The leading end of an automatic cart needs a smooth skin that people can brush against, and a safety scanner behind it has to see out. Datum: on the floor, midway between the two rows of fixings; x across, y forward, in mm.

- Fixings: flat side faces at x ±509.5, each with three M8 screws at y 0, z 57, 154 and 251. The screws clamp on 12 mm sleeves, 5 long, under 24 mm washers.
- Side skirts, 5 thick and from z 32 to 270, end at y -20.5; the skin continues them.
- Scanner: body 100 x 100, centred at y 140. It scans level at z 121 and needs a clear half circle ahead.
- Two casters sweep a radius of 90 about x ±370, y -70.
- The cart's length limit lies at y 315.
- The halls warm by about 15 K; the skin must not buckle.
- Needed: 60 a year.

With 60 a year a mould is out, so the skin is one strip of 5 mm white ABS, routed flat and bent hot over a form; a laser would melt its edges and drive off hydrogen cyanide. ABS bends readily at moderate heat and gives when it is bumped.

From each side face it turns through a 125 mm corner into a shallow bow of about 1,250 mm radius. The bow reaches y 217, clear of the scanner's front at 190 and well inside the limit.

The scanner looks through one slot, 36 mm high and centred on z 121. It runs across the whole bow to x ±422, where the skin is level with the scanner's axis, so the half circle ahead is open. The strip below the slot stays 71 mm high.

A metre of ABS grows about 1.4 mm in 15 K. The side faces cannot spread, so the bow arches forward a little instead. The holes are 15 mm around the 12 mm sleeves, which lets the side faces slip 1.5 mm each way while the screws stay tight.

CAD program (FreeCAD, mm):

```python
"""Scanner skirt, the cart's leading end. The scanner looks through a slot across the whole bow. Drawn about the cart's middle: the brief's y 0 lies at y 610 here."""

import math
import FreeCAD as App
import Part
from FreeCAD import Vector

PLATE_6 = 6.35
PLATE_10 = 9.53
CELL, HALF = 40, 20
CASTER_HIGH = 128
FRAME_X = 500
END_Y = 590
FRAME_LOW = CASTER_HIGH + PLATE_6
FRAME_MID, FRAME_TOP = FRAME_LOW + HALF, FRAME_LOW + CELL
SKIRT_T, SKIRT_LOW, SKIRT_TOP = 5, 32, 270
SKIRT_X = FRAME_X + PLATE_10 + SKIRT_T
SEAM, SKIRT_LAP, SKIRT_CORNER, SKIRT_TURN, SKIRT_FLAT = 0.5, 42, 125, 70, 6
SKIRT_BOW = (SKIRT_X - SKIRT_CORNER * (1 - math.cos(math.radians(SKIRT_TURN))) - SKIRT_FLAT * math.sin(math.radians(SKIRT_TURN))) / math.cos(math.radians(SKIRT_TURN))
SKIRT_ROWS = [FRAME_MID + k * 97 for k in (-1, 0, 1)]
SKIRT_HOLE = 15
SCANNER = (100, 100, 35)
SCANNER_WINDOW = (86, 74, 36)
SCAN_Z = FRAME_TOP - SCANNER[2] - SCANNER_WINDOW[2] / 2  # 121: it meets a person who lies on the floor, and a pallet
SCAN_SLOT, SCAN_SLOT_TURN = 36, 19  # the slot's height, and degrees of the bow to each side: a fan of 180
X = Vector(1, 0, 0)
Y = Vector(0, 1, 0)
Z = Vector(0, 0, 1)
BOW_Y = END_Y + SKIRT_LAP + (SKIRT_CORNER - SKIRT_BOW) * math.sin(math.radians(SKIRT_TURN)) + SKIRT_FLAT * math.cos(math.radians(SKIRT_TURN))  # the bow's centre


def side_points(s, inset):
    """One side of the strip's outline: the lap's two ends, the corner's middle and end, and the flat's end."""
    turn = math.radians(SKIRT_TURN)
    radius = SKIRT_CORNER - inset
    lap = Vector(s * (SKIRT_X - inset), END_Y + SEAM, SKIRT_LOW)
    corner = [Vector(s * (SKIRT_X - SKIRT_CORNER + radius * math.cos(angle)),
                     END_Y + SKIRT_LAP + radius * math.sin(angle), SKIRT_LOW)
              for angle in (0, turn / 2, turn)]
    flat = corner[2] + Vector(-s * math.sin(turn), math.cos(turn), 0) * SKIRT_FLAT
    return [lap] + corner + [flat]


def bowed_skirt():
    """The bent strip with its screw holes, before the slot is cut."""
    edges = []
    for inset, s in ((0, 1), (SKIRT_T, -1)):  # out along the outer face, back along the inner one
        a = side_points(s, inset)
        b = side_points(-s, inset)
        bow_top = Vector(0, BOW_Y + SKIRT_BOW - inset, SKIRT_LOW)
        edges += [
            Part.LineSegment(a[0], a[1]).toShape(),
            Part.Arc(a[1], a[2], a[3]).toShape(),
            Part.LineSegment(a[3], a[4]).toShape(),
            Part.Arc(a[4], bow_top, b[4]).toShape(),
            Part.LineSegment(b[4], b[3]).toShape(),
            Part.Arc(b[3], b[2], b[1]).toShape(),
            Part.LineSegment(b[1], b[0]).toShape(),
            Part.LineSegment(b[0], side_points(-s, SKIRT_T - inset)[0]).toShape(),
        ]
    strip = Part.Face(Part.Wire(edges)).extrude(Z * (SKIRT_TOP - SKIRT_LOW))
    holes = [Part.makeCylinder(SKIRT_HOLE / 2, 3 * SKIRT_X, Vector(-1.5 * SKIRT_X, END_Y + HALF, z), X)
             for z in SKIRT_ROWS]
    return strip.cut(holes)


BOW_MIDDLE = SKIRT_BOW - SKIRT_T / 2


def on_bow(turn):
    """The placement that touches the middle of the sheet, so many degrees round the bow toward +x."""
    around = App.Rotation(Z, -turn)
    outward = around.multVec(Y)
    return App.Placement(Y * BOW_Y + outward * BOW_MIDDLE, around * App.Rotation(X, 90))


reach = BOW_MIDDLE * math.tan(math.radians(SCAN_SLOT_TURN))
skirt = bowed_skirt()
for s in (-1, 1):  # each end of the slot is cut square to the sheet
    low, high = SCAN_Z - SCAN_SLOT / 2, SCAN_Z + SCAN_SLOT / 2
    # round at the outer end; the two halves overlap at the middle of the bow
    inner_low, outer_low = Vector(-s * reach, low, -120), Vector(0, low, -120)
    inner_high, outer_high = Vector(-s * reach, high, -120), Vector(0, high, -120)
    outline = Part.Wire([
        Part.LineSegment(inner_low, outer_low).toShape(),
        Part.Arc(outer_low, Vector(s * SCAN_SLOT / 2, SCAN_Z, -120), outer_high).toShape(),
        Part.LineSegment(outer_high, inner_high).toShape(),
        Part.LineSegment(inner_high, inner_low).toShape(),
    ])
    slot = Part.Face(outline).extrude(Z * 240)
    skirt = skirt.cut(slot.transformed(on_bow(s * SCAN_SLOT_TURN).toMatrix()))

result = skirt.removeSplitter()
Part.show(result)
```
